- Takes motion from the inner teeth of a ring gear to an upright shaft, in a toy's turret.
- Ring: 54 inner teeth, module 1, 5.4 mm high.
- Shaft: steel hexagon, 2.5 mm across flats, parallel to the ring's axis and 22 mm from it.
- Fixed discs lie below and above, at heights 0 and 5.3 from the ring's lower face.
- The pinion must turn with the shaft without slack and keep its height on it. It goes on from one end by hand pressure, last in its layer.
- Load: up to 0.12 N m, in both directions, when the clutch slips.
- Greased, indoors.
- One per product, 50,000 a year.

A 22 mm offset inside 54 teeth leaves room for 10 teeth of module 1. With so few, the teeth are the weak point. The force is 0.12 / 0.005 = 24 N. Below the base circle the flanks run radially inward. With sharp root corners the tooth would be only 1.14 mm thick there, with a form factor near 0.13. On 5.1 mm of face that is about 36 MPa before any notch effect, and cracks would start in the corners. So each root corner has a radius of 0.3 mm. The weakest section is then 1.21 mm thick, with a form factor near 0.155, and the stress is about 30 MPa. The radius itself still raises this some 1.2 times, to 36 MPa. Nylon 6 that has taken up moisture yields near 45 MPa, so it carries this with little to spare, and it is tough enough for a ratcheting load. The radii end 4.05 mm from the pinion's axis, and the ring's teeth come no nearer to it than 4.3 mm.

The width of 5.1 mm fills the gap between the discs but for 0.1 mm at each face, so nearly the whole ring tooth is used.

The socket is a hexagon of 2.44 mm for the 2.5 mm shaft. This light press takes out the slack and holds the height without a clip. It grips over the full width, apart from a short lead-in at each end that finds the shaft. Between the hexagon's corners and the tooth roots 2.4 mm of nylon remains. The part is moulded flat, parted at one face.

The model, in FreeCAD:

```python
"""Ring pinion. Z runs up the shaft's axis from the pinion's lower face, which lies 0.1 above the ring's lower face."""

import FreeCAD as App
import Part
from FreeCAD import Vector
from math import acos, cos, degrees, hypot, pi, radians, sin, sqrt, tan

hex_fit = 2.44
lead_in = 0.3  # at the mouth of a seat
pressure_angle, addendum, dedendum = 20, 0.9, 1.2
coarse = 1
backlash = 0.22
tooth_root_r = 0.3  # keeps cracks from starting at the teeth's roots, and stays clear of the ring's teeth
riser_z = {"grip": 10}
ring_teeth_h = 5.4


def polar(r, angle, z=0):
    return Vector(r * cos(radians(angle)), r * sin(radians(angle)), z)


def involute(angle):
    return tan(angle) - angle


def teeth(z, m):
    """An involute gear with a tooth on +X."""
    r, slant = m * z / 2, radians(pressure_angle)
    base = r * cos(slant)
    tip, root = r + addendum * m, r - dedendum * m
    thick = pi * m / 2 - backlash

    def at(q, s, k):
        half = degrees(thick / (2 * r) + involute(slant) - involute(acos(min(base / q, 1))))
        return polar(q, 360 * k / z + s * half)

    edges = []
    middle = (base + tip) / 2
    for k in range(z):
        edges += [
            Part.LineSegment(at(root, -1, k), at(base, -1, k)).toShape(),
            Part.Arc(at(base, -1, k), at(middle, -1, k), at(tip, -1, k)).toShape(),
            Part.LineSegment(at(tip, -1, k), at(tip, 1, k)).toShape(),
            Part.Arc(at(tip, 1, k), at(middle, 1, k), at(base, 1, k)).toShape(),
            Part.LineSegment(at(base, 1, k), at(root, 1, k)).toShape(),
            Part.LineSegment(at(root, 1, k), at(root, -1, (k + 1) % z)).toShape(),
        ]
    return Part.Face(Part.Wire(edges))


def hexagon(flats, z):
    return Part.makePolygon([polar(flats / sqrt(3), a % 360, z) for a in range(0, 361, 60)])


def hex_socket(z0, z1):
    """A pressed hexagon seat from z0 to z1 with a lead-in at each end."""
    mouth = hex_fit + lead_in + 0.1
    levels = [(mouth, z0), (hex_fit, z0 + 2 * lead_in), (hex_fit, z1 - 2 * lead_in), (mouth, z1)]
    return Part.makeLoft([hexagon(flats, z) for flats, z in levels], True, True)


def make_keyed_gear(z, m, width):
    """A spur gear for a hexagon shaft."""
    gear = teeth(z, m).extrude(Vector(0, 0, width))
    foot = m * (z / 2 - dedendum)
    corners = [
        e for e in gear.Edges
        if abs(e.CenterOfMass.z - width / 2) < 0.01
        and abs(hypot(e.CenterOfMass.x, e.CenterOfMass.y) - foot) < 0.01
    ]
    gear = gear.makeFillet(tooth_root_r, corners)
    return gear.cut(hex_socket(0, width))


result = make_keyed_gear(riser_z["grip"], coarse, ring_teeth_h - 0.3)
Part.show(result)
```
